- Pivot shaft between the head and the shin frame of a prosthetic knee.
- Datum: the middle of the knee, along the pivot axis.
- The head turns on it in two PTFE-lined bushes of 14 mm bore, 12 mm long, centred at ±15 mm.
- The frame holds it in bores of 14.02 mm, from ±23.1 to ±30.3 mm, where the frame's outer spot faces lie.
- A cap of 17 mm diameter closes each end. Its stem has a collar 7.8 mm across and 2 mm long, then an M6 x 1 thread to 9.5 mm.
- Tightening the caps must not squeeze the frame onto the head.
- Load: up to 3.9 kN at each end, across the axis, while the head swings through about 120 degrees.
- Sweat and rain reach it, and no one will grease it. 1,500 a year.

Dry lined bushes last only on a hard, smooth surface that doesn't rust. That points to stainless 420, turned, hardened through and ground to 13.99 mm.

Length does the second job. At 60.6 mm the ends lie level with the frame's spot faces, so the caps tighten against the shaft and can't pull the ears together.

Each end load acts 11.7 mm outside the bush's centre: 3.9 kN x 11.7 mm = 46 N m. With a 5 mm hole through the middle, the shaft sees about 173 MPa, low for this steel. The hole is the tap drill for both caps, run right through. It saves weight where the metal does little.

Each mouth has an M6 thread to 11 mm and a recess 8 mm wide and 2.3 mm deep for the cap's collar. Small chamfers at the rims lead the shaft through the bushes.

The part in CadQuery (millimetres):

```python
"""Knee shaft. The tap drill for the caps runs through it. It is hardened through.

z runs along the pivot axis from one end of the shaft; the middle of the knee lies at z = 30.3.
"""

import cadquery as cq

SHAFT_D = 14
UPPER_FACE = 30.3
CAP_COLLAR = (7.8, 2)
CAP_THREAD = 6
CAP_SHANK = 9.5

CAP_HOLE, CAP_RECESS = (CAP_THREAD, 1, CAP_SHANK + 1.5), (CAP_COLLAR[0] + 0.2, CAP_COLLAR[1] + 0.3)

d, pitch, depth = CAP_HOLE

result = (
    cq.Workplane("XY")
    .circle((SHAFT_D - 0.01) / 2)
    .extrude(2 * UPPER_FACE)  # the caps seat on its ends, so they can't clamp the head
    .faces("<Z or >Z")
    .edges()
    .chamfer(0.5)
    .faces(">Z")
    .workplane()
    .hole(d - pitch)
    .faces(">Z")
    .workplane()
    .cboreHole(d, *CAP_RECESS, depth=depth)
    .faces("<Z")
    .workplane()
    .cboreHole(d, *CAP_RECESS, depth=depth)
)
```
